This is the fixed part of a drone's outrunner motor: it carries the bearings and winding, and joins them to the arm. Heights count from its mounting face. Below lies a thin plate with four 3.4 mm screw holes on a 54 mm circle and, turned 45 degrees from them, four 13 mm air openings on a 42 mm circle, one of which also passes the winding's leads. Two 8 x 16 x 5 mm bearings sit at 1 to 6 and 22 to 27 mm; the stator, 60 mm across with a 21.04 mm bore, sits at 13 to 23 mm, and its coils hang 3 mm lower. Under the lower bearing a retaining clip, 12 mm across and 0.7 mm thick, is pushed sideways into a groove in the 8 mm shaft, at 0.3 to 1 mm. A bell 69 mm across spins from 11 mm upward. Peak thrust is 42 N and peak torque 1.3 N m. Cooling air must rise through the coils, return outside them and escape sideways below the bell, within 80 mm diameter. Spray and dust surround it; 40,000 are needed a year.

One casting can hold bearings, stator and air path in line, so the foot is die-cast in aluminium A380. Only what must be true or has no draft is machined: both bearing seats, 15.99 mm, the straight 14 mm bore between them and the 21 mm stator seat are turned, and four M3 holes are tapped. Paint covers the rest.

A central tube carries the bearings, with a shoulder between them and a ledge under the stator. The shaft's clip must slide in from the side, and beside the shaft it starts (12 + 8) / 2 = 10 mm off centre; but it lies inside the 16 mm bore, which alone would leave it only 2 mm to move. So a channel 13 mm wide and 1.2 mm deep is cast in the mounting face, from that bore to a vent without leads, and the clip goes in before the plate below covers it. The channel takes 0.2 mm off one side of the lower bearing's 5 mm seat, where the bearing's own edge is rounded. The floor is 2.2 mm thick, and 1 mm over the channel. Four posts rise 7 mm from the mounting face to give the M3 threads length, and still clear the coils by 3 mm. The screws see little: 42 / 4 = 11 N of thrust each, and 1.3 / (4 x 0.027) = 12 N from torque.

Four vents match the openings below. A thin round baffle, ending 0.4 mm under the stator, keeps rising air apart from returning air. The returning air leaves between 30 fins, tied by a ring 74.6 mm across that stops 1 mm below the bell.

CAD program (build123d, mm):

```python
"""Motor foot. The finned ring, with the bearing tube. The mounting face lies at z = 11. The cooling air rises inside the baffle through the coils, and returns past the magnets to the fins."""

import math
from build123d import *

DIAGONALS = (45, 135, 225, 315)
BASE_TOP = 11
POST_R = 27
POSTS = [tuple(Vector(POST_R, 0).rotate(Axis.Z, a))[:2] for a in DIAGONALS]
FOOT_R, FOOT_FLOOR, RING_R, RING_Z, FINS = 33.5, 13.2, 37.3, (18, 21), 30
RING_BORE_R = FOOT_R + 0.3  # between the fins, the die's halves shut on a cone of 3.5 degrees
FOOT_VENTS, FOOT_VENT_D = [(21, 0), (0, 21), (-21, 0), (0, -21)], 13
BEARING_SEAT = 15.99
BEARING_W = 5
BEARING_Z = (12, 33)
CLIP_WAY_L, CLIP_WAY_W, CLIP_WAY_H = 18, 13, 1.2  # channel for the shaft's clip, from the axis into a vent without leads
BAFFLE = [(28.9, FOOT_FLOOR), (30.9, FOOT_FLOOR), (30.65, 22.6), (30.25, 23.6), (29.15, 23.6)]
STATOR_BORE = 21
STATOR_Z = (24, 34)
SUB = Mode.SUBTRACT


def slope(degrees):
    return math.tan(math.radians(degrees))


def at(x=0, y=0, z=0):
    return Plane.XY.moved(Pos(x, y, z))


def outline(points, r=0, inset=0):
    """A polygon, moved inward by inset, with corners of radius r."""
    turning = sum(a[0] * b[1] - b[0] * a[1] for a, b in zip(points, [*points[1:], points[0]]))
    with BuildSketch() as sketch:
        Polygon(*(points if turning > 0 else points[::-1]), align=None)
        if inset:
            offset(amount=-inset, kind=Kind.INTERSECTION)
        if r:
            fillet(sketch.vertices(), r)
    return sketch.sketch


def oblong(w, h, r=0, centre=(0, 0)):
    x, y = centre
    return outline([(x - w / 2, y - h / 2), (x + w / 2, y - h / 2), (x + w / 2, y + h / 2), (x - w / 2, y + h / 2)], r)


def turned(profile, on=Plane.XY, mode=Mode.ADD):
    """Revolves (radius, height) points about the plane's z; a third number rounds that corner."""
    with BuildSketch() as section:
        add(outline([point[:2] for point in profile]))
        for r, z, *rounding in profile:
            if rounding:
                fillet(section.vertices().sort_by_distance((r, z, 0))[0], rounding[0])
    return revolve(on.location * (Plane.XZ * section.sketch), Axis(on.origin, on.z_dir), mode=mode)


def peg(d, z0, z1, draft=0, on=Plane.XY, mode=Mode.ADD):
    """A round boss or hole of diameter d at z0, narrowing by the draft toward z1."""
    return turned([(0, z0), (d / 2, z0), (d / 2 - abs(z1 - z0) * slope(draft), z1), (0, z1)], on, mode)


TUBE_TOP = BEARING_Z[1] + BEARING_W

seat, lower_top = BEARING_SEAT / 2, BEARING_Z[0] + BEARING_W
with BuildPart() as foot:
    turned([(RING_BORE_R, RING_Z[0]), (RING_R, RING_Z[0]), (RING_R - 0.04, RING_Z[1], 0.6), (FOOT_R + 0.4, RING_Z[1])])
    with BuildPart(mode=Mode.PRIVATE) as fin:
        loft([at(0, 0, BASE_TOP) * oblong(4, 1.3, 0, (RING_R - 2.4, 0)), at(0, 0, RING_Z[0]) * oblong(4.2, 1.9, 0, (RING_R - 2.2, 0))])
    with PolarLocations(0, FINS):
        add(fin.part)
    turned([(0, FOOT_FLOOR), (FOOT_R, FOOT_FLOOR), (RING_BORE_R, RING_Z[0]), (0, RING_Z[0])], mode=SUB)
    turned([(seat + 0.4, BASE_TOP), (FOOT_R, BASE_TOP), (FOOT_R, FOOT_FLOOR), (12.2, FOOT_FLOOR, 1), (11.8, STATOR_Z[0]), (STATOR_BORE / 2, STATOR_Z[0]),
            (STATOR_BORE / 2, TUBE_TOP - 0.4), (STATOR_BORE / 2 - 0.4, TUBE_TOP), (seat + 0.4, TUBE_TOP), (seat, TUBE_TOP - 0.4), (seat, BEARING_Z[1]),
            (seat - 1, BEARING_Z[1]), (seat - 1, lower_top), (seat, lower_top), (seat, BASE_TOP + 0.4)])
    turned(BAFFLE)
    for x, y in FOOT_VENTS:
        peg(FOOT_VENT_D, FOOT_FLOOR, BASE_TOP, 4, at(x, y), SUB)
    extrude(at(0, 0, BASE_TOP) * oblong(CLIP_WAY_L, CLIP_WAY_W, 0, (-CLIP_WAY_L / 2, 0)), amount=CLIP_WAY_H, taper=2, mode=SUB)
    for x, y in POSTS:
        turned([(0, FOOT_FLOOR), (4.6, FOOT_FLOOR), (3.7, FOOT_FLOOR + 0.9), (3.4, 18), (0, 18)], at(x, y))
        peg(3, BASE_TOP, 18, on=at(x, y), mode=SUB)

result = foot.part
```
